- One closes each end of a servo motor's rotor and takes the weight that balances it.
- Shaft seat: steel, 50.04 mm, plain.
- Rotor core beside it: 88 mm across, with magnets out to 99.4 mm. The magnets' ends must not be short-circuited magnetically.
- A glass band, wound over the magnets, also runs onto the plate's rim.
- The stator bore round it is 102 mm.
- On the drive side there is 5 mm between the core and a shaft collar of 58 mm.
- Up to 1,654 rpm and 110 °C; it must not loosen or creep along the shaft.
- 4,000 a year.

Steel against the magnets' ends would short their flux, so the plate is aluminium, 6061-T6, turned from tube. At 4,000 plain rings a year no casting tool is worthwhile.

It fills the 5 mm beside the collar. The outside is 99.4, level with the magnets, so the band runs on without a step.

Aluminium outgrows the shaft when warm: 50 mm × 11.6 µm/m·K × 90 K is 0.05 mm at 110 °C. The bore is therefore 49.95, which is 0.09 tight when cold and 0.04 when hot. The cold fit stretches the bore by 0.18%, about 124 MPa, well inside this alloy's strength. The plate slides on hot and needs no other fixing.

Twenty-four 8 mm holes on an 86 circle hold balancing putty, so weight is added and nothing is drilled out of the core. Grade G2.5, usual for motors, already allows this rotor of about 14 kg some 100 g·mm at each end at 1,654 rpm, so the holes must correct well over that. Twelve 4 mm holes on an 84 circle would hold 0.16 g each at 2.5 g/cm³, and the six on one side would correct only about 25 g·mm. These hold 0.63 g each, and the twelve on one side correct about 207 g·mm, which at both ends together makes up for a rotor 0.03 mm off centre. They leave 3.2 mm between neighbours, 2.7 mm of rim under the band and 14 mm of whole ring round the bore to grip the shaft.

The model, in FreeCAD:

```python
"""Balancing plate. The ring of holes takes the balancing putty."""

import math

import FreeCAD as App
import Part
from FreeCAD import Vector

LEAD = 0.5
CORE_D = 88
MAGNET_T = 5.7
ROTOR_D = CORE_D + 2 * MAGNET_T
PLATE_T, PLATE_BORE, TRIM_PCD, TRIM_D, TRIM_HOLES = 5, 49.95, 86, 8, 24  # still tight at 110 C; putty corrects 207 g mm

plate = Part.makeCylinder(ROTOR_D / 2, PLATE_T)
plate = plate.cut(Part.makeCylinder(PLATE_BORE / 2, PLATE_T))
plate = plate.makeChamfer(LEAD, [e for e in plate.Edges if isinstance(e.Curve, Part.Circle)])

holes = []
for i in range(TRIM_HOLES):
    a = 2 * math.pi * i / TRIM_HOLES
    center = Vector(TRIM_PCD / 2 * math.cos(a), TRIM_PCD / 2 * math.sin(a), -1)
    holes.append(Part.makeCylinder(TRIM_D / 2, PLATE_T + 2, center))
plate = plate.cut(holes)

result = plate
Part.show(result)
```
